- Turns the steering gear of a slow barn vehicle, from a gearmotor that hangs above it with its shaft down.
- Gear: module 3, 120 teeth, 20° pressure angle, 20 mm thick, 225 mm between centres.
- Heights are measured down from the shaft's 30 mm shoulder. The gear lies from 12 to 32 mm.
- Shaft: 20 mm in diameter, 33.5 mm long, with a 6 mm key and an M8 thread in its end for a 27 mm washer.
- Above the mesh, four screw heads around the shaft, 45 mm from its centre, reach down to 1.3 mm. A guard sheet lies from 5 to 7 mm, with a 42 mm hole on the shaft's axis.
- Below, a bearing ring's top lies at 38 mm.
- Torque on the gear: 100 N m, 180 N m at peak, both ways.
- Damp, ammonia, occasional grease. 400 a year.

Centres of 225 mm with 120 teeth leave 30 teeth for the pinion, a 4:1 reduction. Peak torque here is 180/4 = 45 N m, or 1,000 N at the 45 mm pitch radius. Over the gear's 20 mm that bends a tooth to about 46 MPa, low for 42CrMo4.

The blank is turned, the keyway broached and the teeth hobbed, then zinc plated. The teeth are 24 mm wide, 2 mm past the gear on each side, so small height errors don't shorten the contact. They are thinned by 0.2 mm for backlash.

A 36 mm hub, 10 mm long, sits between teeth and shoulder. It passes through the guard's 42 mm hole; teeth carried up to the shoulder would hit the guard and the screw heads. The total length of 34 mm is 0.5 mm more than the shaft, so the end washer clamps the pinion and not the shaft.

The part in CadQuery (millimetres):

```python
"""Steering pinion. z runs up from the washer's end; the shaft's shoulder is at z = 34."""

import math
import cadquery as cq

MODULE = 3
PINION_TEETH = 30
BACKLASH = 0.2
PINION_W = 24
PINION_L = 34
PINION_KEYWAY = (6, 12.8)  # DIN 6885, 6 x 6
HUB_D = 36
BORE_D = 20
EDGE = 0.5  # lead-in on every exposed edge


def polar(radius, degrees):
    return radius * math.cos(math.radians(degrees)), radius * math.sin(math.radians(degrees))


def gear_outline(teeth):
    """Involute spur teeth, 20 degrees, with one tooth on +x."""
    pitch = MODULE * teeth / 2
    base, root, tip = pitch * math.cos(math.radians(20)), pitch - 1.25 * MODULE, pitch + MODULE

    def half_angle(r):
        unroll = [math.tan(a) - a for a in (math.radians(20), math.acos(min(base / r, 1)))]
        return math.degrees((math.pi * MODULE / 2 - BACKLASH) / (2 * pitch) + unroll[0] - unroll[1])

    # the flanks run radially from the root circle up to the base circle
    radii = [base + (tip - base) * share for share in (0, 0.1, 0.3, 0.6, 1)]
    foot, step = half_angle(base), 360 / teeth

    wire = cq.Workplane("XY").moveTo(*polar(root, -foot))
    for k in range(teeth):
        mid = k * step
        rising = [polar(r, mid - half_angle(r)) for r in radii]
        falling = [polar(r, mid + half_angle(r)) for r in reversed(radii)]
        wire = (
            wire.lineTo(*rising[0])
            .spline(rising[1:], includeCurrent=True)
            .threePointArc(polar(tip, mid), falling[0])
            .spline(falling[1:], includeCurrent=True)
            .lineTo(*polar(root, mid + foot))
            .threePointArc(polar(root, mid + step / 2), polar(root, mid + step - foot))
        )
    return wire.close()


# The turned blank stands 0.01 clear of the tooth tips
blank_r = MODULE * (PINION_TEETH + 2) / 2 + 0.01
hub_r, bore_r = HUB_D / 2, BORE_D / 2

blank = (
    cq.Workplane("XZ")
    .polyline([
        (blank_r - EDGE, 0),
        (blank_r, EDGE),
        (blank_r, PINION_W - EDGE),
        (blank_r - EDGE, PINION_W),
        (hub_r, PINION_W),
        (hub_r, PINION_L - EDGE),
        (hub_r - EDGE, PINION_L),
        (bore_r + EDGE, PINION_L),
        (bore_r, PINION_L - EDGE),
        (bore_r, EDGE),
        (bore_r + EDGE, 0),
    ])
    .close()
    .revolve(360, (0, 0), (0, 1))
)

keyway = cq.Workplane("XY").box(
    PINION_KEYWAY[1], PINION_KEYWAY[0], PINION_L, centered=(False, True, False)
)

result = gear_outline(PINION_TEETH).extrude(PINION_L).intersect(blank).cut(keyway)
```
